- Caps the rear end of a robot joint's cable tube. It carries the magnet ring that shows the output angle, and seals the tube to the fixed cover.
- Datum: the tube's end, z = 0, rearward positive.
- Tube: hardened stainless, outside Ø19.98, coned to Ø19.2 over its last 1.2 mm, bore Ø18 for cables; may warm by 60 K.
- Magnet ring: 28.5 × 45 × 1.5, front face at z −3.
- Fast rotor around it: bore Ø27 ahead of z −4.8; Ø46.6 from there to z −1.5.
- Fixed boards: holes Ø25 at z 0 to 1.2, and Ø23.5 at z 3.5 to 5.1.
- Cover: a skirt, bore Ø20.95, z 1.7 to 5.5, closed by a lip behind. O-ring 19 × 1, centred at z 3.1.
- Up to 40 rpm, hardly any torque; 1,000 a year.

A press fit is enough for so little torque: 0.03 mm of grip on 6.5 mm of tube. The seat is 8 mm deep, but the tube's cone takes 1.2 mm of it and the bore's chamfer 0.3 mm. The material has to keep that grip when warm. An aluminium hub would lose about 13 × 10⁻⁶ × 20 × 60 = 0.016 mm of it, while steel grows nearly as the tube does. I turn it from free-cutting steel and blacken it.

The tube's seat and the magnet ring's pilot are cut in one chucking, since any runout between them becomes an angle error. The pilot is 28.48 mm, and a 1.1 mm flange backs the ring out to its full 45 mm.

The body is 23 mm outside, which clears the reading board's hole by 1 mm. Behind the tube's end it steps down to a neck of 20.4 mm that turns inside the cover's skirt. The O-ring's groove is 19.2 mm across, so the cord is squeezed by an eighth, lightly, because it rubs. That leaves 0.6 mm of wall over the 18 mm bore.

The model, in CadQuery:

```python
"""Output encoder hub.

The model's z = 0 is the hub's front end, rearward positive; the tube's end lies at z = 8.
TUBE_END, MAGNET_Z, OUTPUT_HUB_Z and NECK_RING_Z are measured from the joint's output face.
"""

import math
import cadquery as cq

BORE_D = 18
SEAM = 0.2
EDGE = 0.3
PILOT = 0.02
FLOAT = 0.02
HUB_GRIP = 0.03
TUBE_D = 20
TUBE_END = 68
THIN_GROOVE_W = 1.5
OUTPUT_RING = (28.5, 45)
MAGNET_Z = 65
MAGNET_T = 1.5
OUTPUT_HUB_Z, OUTPUT_HUB_L, OUTPUT_HUB_D, HUB_FLANGE_T, HUB_CAP_T = 60, 13, 23, 1.1, 1
NECK_D = 20.4
NECK_GROOVE_D = 19.2
NECK_RING_Z = 71.1


def chamfered(corners):
    """A closed profile of corners (diameter, z) or (diameter, z, chamfer), as plain (diameter, z) points."""
    points = []
    for k, (d, z, *size) in enumerate(corners):
        if not size:
            points.append((d, z))
            continue
        for other_d, other_z, *_ in (corners[k - 1], corners[(k + 1) % len(corners)]):
            share = size[0] / math.hypot((other_d - d) / 2, other_z - z)
            points.append((d + (other_d - d) * share, z + (other_z - z) * share))
    return points


def half_section(corners):
    """The sketch that is revolved about z."""
    return cq.Workplane("XZ").polyline([(d / 2, z) for d, z in chamfered(corners)]).close()


TUBE_OUTSIDE = TUBE_D - FLOAT
OUTPUT_HUB_SEAT, OUTPUT_HUB_DEPTH, OUTPUT_HUB_FIT = MAGNET_Z - OUTPUT_HUB_Z, TUBE_END - OUTPUT_HUB_Z, TUBE_OUTSIDE - HUB_GRIP
OUTPUT_HUB_PROFILE = [
    (OUTPUT_HUB_FIT, 0, EDGE), (OUTPUT_HUB_D, 0, EDGE), (OUTPUT_HUB_D, OUTPUT_HUB_SEAT - HUB_FLANGE_T),
    (OUTPUT_RING[1], OUTPUT_HUB_SEAT - HUB_FLANGE_T, SEAM), (OUTPUT_RING[1], OUTPUT_HUB_SEAT), (OUTPUT_RING[0] - PILOT, OUTPUT_HUB_SEAT),
    (OUTPUT_RING[0] - PILOT, OUTPUT_HUB_SEAT + MAGNET_T, EDGE), (OUTPUT_HUB_D, OUTPUT_HUB_SEAT + MAGNET_T),
    (OUTPUT_HUB_D, OUTPUT_HUB_DEPTH + HUB_CAP_T, EDGE), (NECK_D, OUTPUT_HUB_DEPTH + HUB_CAP_T), (NECK_D, OUTPUT_HUB_L, EDGE),
    (BORE_D, OUTPUT_HUB_L, EDGE), (BORE_D, OUTPUT_HUB_DEPTH), (OUTPUT_HUB_FIT, OUTPUT_HUB_DEPTH)]
NECK_GROOVE_Z = NECK_RING_Z - THIN_GROOVE_W / 2 - OUTPUT_HUB_Z

neck_groove = (
    cq.Workplane("XY", origin=(0, 0, NECK_GROOVE_Z))
    .circle(OUTPUT_HUB_D / 2)
    .circle(NECK_GROOVE_D / 2)
    .extrude(THIN_GROOVE_W)
)
hub = half_section(OUTPUT_HUB_PROFILE).revolve(360, (0, 0, 0), (0, 1, 0)).cut(neck_groove)

result = hub
```
